Your part closes the top of a lifting tube, holds its lower-limit buffer and anchors the screw that tensions a belt. Datum: the middle of the tube's left face, with x to the right and y to the rear.

- Tube: 70 mm in x and 64 mm in y, with M6 threads in its end at x = 8 and 62, y = ±24.
- Tension screw: M8, vertical, at x = 40, y = 0. It pulls down with up to 3.8 kN.
- Buffer: 30 mm in diameter with an M8 stud 12 mm long. It hangs under the cap at x = 18, y = 84.7 and meets a fixed plate when the tube is fully down.
- An idler turns beside the left face, so nothing may pass x = 0.

If the drive runs into the buffer at peak force, it presses up with about 4.5 kN. One per robot, 300 robots a year.

The buffer hangs 53 mm behind the tube, so the cap is a short bracket. The worst section runs through the two rear screw holes. There 4.5 kN x 61 mm gives 275 N m. With both 11 mm counterbores taken off the full 15.9 mm depth, 2,020 mm³ remain, so the stress is below 140 MPa. 6061-T6 yields at about 240 MPa.

The plate follows the tube on three sides, stays flush at x = 0 for the idler and runs back to y = 102 mm, past the buffer's rim.

Four M6 screws and the tension screw have sunk heads. The tension screw bears on 7.4 mm of metal and presses the cap down onto the tube's walls, so it doesn't load the M6 threads.

The buffer's M8 thread goes right through, and its 12 mm stud fits inside the thickness. The cap is milled from plate, since the outline is simple and needs no tool of its own.

The part in build123d (millimetres):

```python
"""Stage cap."""

from dataclasses import dataclass
from functools import cache
from build123d import *

PLATE_16 = 15.88
PLATE_19 = 19.05
PLATE_25 = 25.4
CLEARANCE = {3: 3.4, 4: 4.5, 5: 5.5, 6: 6.6, 8: 9, 10: 11, 12: 13.5, 16: 17.5}
COUNTERBORE = {4: 8, 5: 10, 6: 11, 8: 15, 10: 18}
CAP, BUTTON, SUNK = "ISO4762", "ISO7380", "ISO10642"
HEADS = {CAP: {3: (5.5, 3), 4: (7, 4), 5: (8.5, 5), 6: (10, 6), 8: (13, 8), 10: (16, 10), 16: (24, 16)},
         BUTTON: {3: (5.7, 1.65), 4: (7.6, 2.2), 5: (9.5, 2.75), 6: (10.5, 3.3), 8: (14, 4.4), 10: (17.5, 5.5)},
         SUNK: {6: (13.44, 3.72)}}
SEAT_STOCK = 2


@dataclass(frozen=True)
class Guide:
    """A profile rail and its ball block, to ISO 12090."""
    width: float
    height: float
    waist: float
    pitch: float
    screw: int
    hole: float
    head: float
    sink: float
    top: float
    gap: float
    block_w: float
    body_w: float
    flange: float
    block_l: float
    steel_l: float
    along: float
    across: float
    thread: int
    deep: float
    port: float


GUIDE_30 = Guide(28, 26, 20.5, 80, 8, 9, 14, 12, 42, 6, 90, 58, 16, 97.4, 70, 52, 72, 10, 16, 33.5)
GUIDE_25 = Guide(23, 22, 16.6, 60, 6, 7, 11, 9, 40, 5.5, 48, 48, 10, 104.6, 78.6, 50, 35, 6, 8, 34)
TRAVERSE_STROKE, CROSS_STROKE, STAGE_STROKE = 2510, 1415, 850
TRAVERSE_RANGE, CROSS_RANGE, STAGE_RANGE = ((start, start + stroke + 2 * overrun) for start, stroke, overrun in  # from buffer to buffer, with an overrun at each end of the stroke
                                            ((-60, TRAVERSE_STROKE, 30), (-20, CROSS_STROKE, 20), (-10, STAGE_STROKE, 10)))
BUFFER_L = 25
BEAM_H = 152.4
PAD_T = 6
BEAM_Z = 353
BEAM_TOP = BEAM_Z + BEAM_H
END_STOP_Y = 140
END_STOP_EYE = 59
DECK_X = (-305, 212)
DECK_Y = SEAT_STOCK - GUIDE_30.top
DECK_Z = BEAM_TOP + PAD_T + GUIDE_30.top - SEAT_STOCK
DECK_TOP = DECK_Z + PLATE_25
CROSS_X = -120
SADDLE_TOP = DECK_TOP + PLATE_19
SADDLE_SEAT = SADDLE_TOP - SEAT_STOCK
CROSS_Z = SADDLE_SEAT + GUIDE_25.top
STOP_EYE = 21
SADDLE_STOP_Y = (DECK_Y, 390)
ARM_Y = -233
STAGE_X, STAGE_W, STAGE_D, STAGE_Z = -100, 70, 64, (525, 1890)  # STAGE_X is the face that carries the second stage
STAGE_L, STAGE_BACK = STAGE_Z[1] - STAGE_Z[0], ARM_Y + STAGE_D / 2
STAGE_RAIL_WALL = 10
ARM_BLOCK_Z = (1590, 1750)
BLOCK_PLATE_Z, BLOCK_PLATE_ENDS = sum(ARM_BLOCK_Z) / 2, (-138, 120)  # its upper end clears the idler with the buffer squeezed
IDLER_Z = (564, 1860)
TENSION_BLOCK = (39, 25.4, 28.575)
JACK_AT = 30
HEAD_Y = STAGE_BACK + GUIDE_25.top
BUFFER_AT = (18, HEAD_Y + PLATE_25 / 2 - ARM_Y)  # on the first stage's end plates
WAYS = {"+x": (1, 0, 0), "-x": (-1, 0, 0), "+y": (0, 1, 0), "-y": (0, -1, 0), "+z": (0, 0, 1), "-z": (0, 0, -1)}
HIGH = (Align.CENTER, Align.CENTER, Align.MAX)


def place(origin, z="+z", x=None):
    """A piece's origin, and the ways that its own z and x point."""
    return Location(Plane(origin, x_dir=WAYS[x or ("+y" if z[1] == "x" else "+x")], z_dir=WAYS[z]))


def within(parents, z, points, flip=False):
    """The same points at height z in each of several pieces."""
    return [parent * Pos(x, y, z) * Rot(180 * flip, 0, 0) for parent in parents for x, y in points]


END_STOPS = [place((DECK_X[0] + TRAVERSE_RANGE[0] - BUFFER_L, END_STOP_Y, BEAM_TOP), x="-x"), place((DECK_X[1] + TRAVERSE_RANGE[1] + BUFFER_L, END_STOP_Y, BEAM_TOP))]
BEAM_STOPS = [place((CROSS_X, y + end + side * BUFFER_L, CROSS_Z), "-z", way) for y, end, side, way in zip(SADDLE_STOP_Y, CROSS_RANGE, (-1, 1), ("-y", "+y"))]
STAGE = place((STAGE_X, ARM_Y, STAGE_Z[0]))
STAGE_CAP = STAGE * Pos(0, 0, STAGE_L)
CATCH = place((STAGE_X, ARM_Y, BLOCK_PLATE_Z + BLOCK_PLATE_ENDS[0] - STAGE_RANGE[1] - BUFFER_L), "-x", "-z")  # it stops the second stage, also without its belt
BUFFERS = [*(stop * place((0, 0, END_STOP_EYE), "-x") for stop in END_STOPS), *(stop * place((0, 0, STOP_EYE), "-x") for stop in BEAM_STOPS),
           STAGE * Pos(*BUFFER_AT, 0), STAGE * place((*BUFFER_AT, STAGE_L), "-z"), CATCH * place((0, 0, STOP_EYE), "-x")]


@dataclass(frozen=True)
class Screws:
    """Screws of one size. A seat lies under a head and looks away from the shank; grip is what the screw passes before its thread."""
    name: str
    standard: str
    d: int
    length: int
    grip: float
    seats: list

    def placed(self):
        return [seat * make_screw(self.standard, self.d, self.length) for seat in self.seats]


STAGE_PORTS = [(x, y) for x in (8, STAGE_W - 8) for y in (8 - STAGE_D / 2, STAGE_D / 2 - 8)]
STAGE_CAP_SCREWS = Screws("Stage cap screw", CAP, 6, 20, PLATE_16 - 6.5, within([STAGE_CAP], PLATE_16 - 6.5, STAGE_PORTS))
JACK_SCREW = Screws("Jack screw", CAP, 8, 40, STAGE_Z[1] + PLATE_16 - 8.5 - IDLER_Z[1] - TENSION_BLOCK[2] / 2, within([STAGE_CAP], PLATE_16 - 8.5, [(STAGE_RAIL_WALL + JACK_AT, 0)]))


def bore(seats, own, d, start, end):
    """Holes of diameter d from `start` to `end` below each seat, in the piece that stands at `own`."""
    with Locations(*(own.inverse() * seat * Pos(0, 0, -start) for seat in seats)):
        Cylinder(d / 2, end - start, align=HIGH, mode=Mode.SUBTRACT)


def clearance(screws, own, sunk=False):
    """The screws' clearance holes, counterbored if the heads are sunk."""
    bore(screws.seats, own, CLEARANCE[screws.d], -0.5, screws.grip)
    if sunk:
        bore(screws.seats, own, COUNTERBORE[screws.d], -35, 0)


def outline(corners, plane=Plane.XY):
    """A polygon; a third number rounds that corner."""
    with BuildSketch(plane) as sketch:
        Polygon(*(c[:2] for c in corners), align=None)
        for x, y, radius in (c for c in corners if len(c) == 3):
            fillet(sketch.vertices().sort_by_distance((x, y, 0))[0], radius)
    return sketch.sketch


def turned(profile):
    """Half a section, as (radius, z), to revolve about z."""
    return outline(profile, Plane.XZ)


Z = (0, 0, 1)


@cache
def make_screw(standard, d, length):
    head, high = HEADS[standard][d]
    r, key = d / 2, {CAP: 0.8, BUTTON: 0.6, SUNK: 0.66}[standard] * d
    tip = [(0, -length), (r - 0.1 * d, -length), (r, 0.1 * d - length)]
    top = {CAP: [(r, 0), (head / 2, 0), (head / 2, 0.9 * high), (0.45 * head, high), (0, high)],
           BUTTON: [(r, 0), (head / 2, 0), (head / 2, 0.2 * high), (0.4 * head, 0.68 * high), (0.25 * head, high), (0, high)],
           SUNK: [(r, -high), (head / 2, 0), (0, 0)]}[standard]
    with BuildPart() as screw:
        revolve(turned(tip + top), Axis.Z)
        with BuildSketch(Plane.XY.offset(top[-1][1])):
            RegularPolygon(key / 2, 6, major_radius=False)
        extrude(amount=-0.55 * high, mode=Mode.SUBTRACT)
    return screw.part


bx, by = BUFFER_AT
with BuildPart() as cap:
    extrude(outline([(0, -STAGE_D / 2, 3), (STAGE_W, -STAGE_D / 2, 5), (STAGE_W, STAGE_D / 2 + 24, 10), (bx + 18, by + 17, 10), (0, by + 17, 10)]), PLATE_16, Z)
    clearance(STAGE_CAP_SCREWS, STAGE_CAP, sunk=True)
    clearance(JACK_SCREW, STAGE_CAP, sunk=True)
    bore(BUFFERS[5:6], STAGE_CAP, 8, 0, PLATE_16)

result = cap.part
```
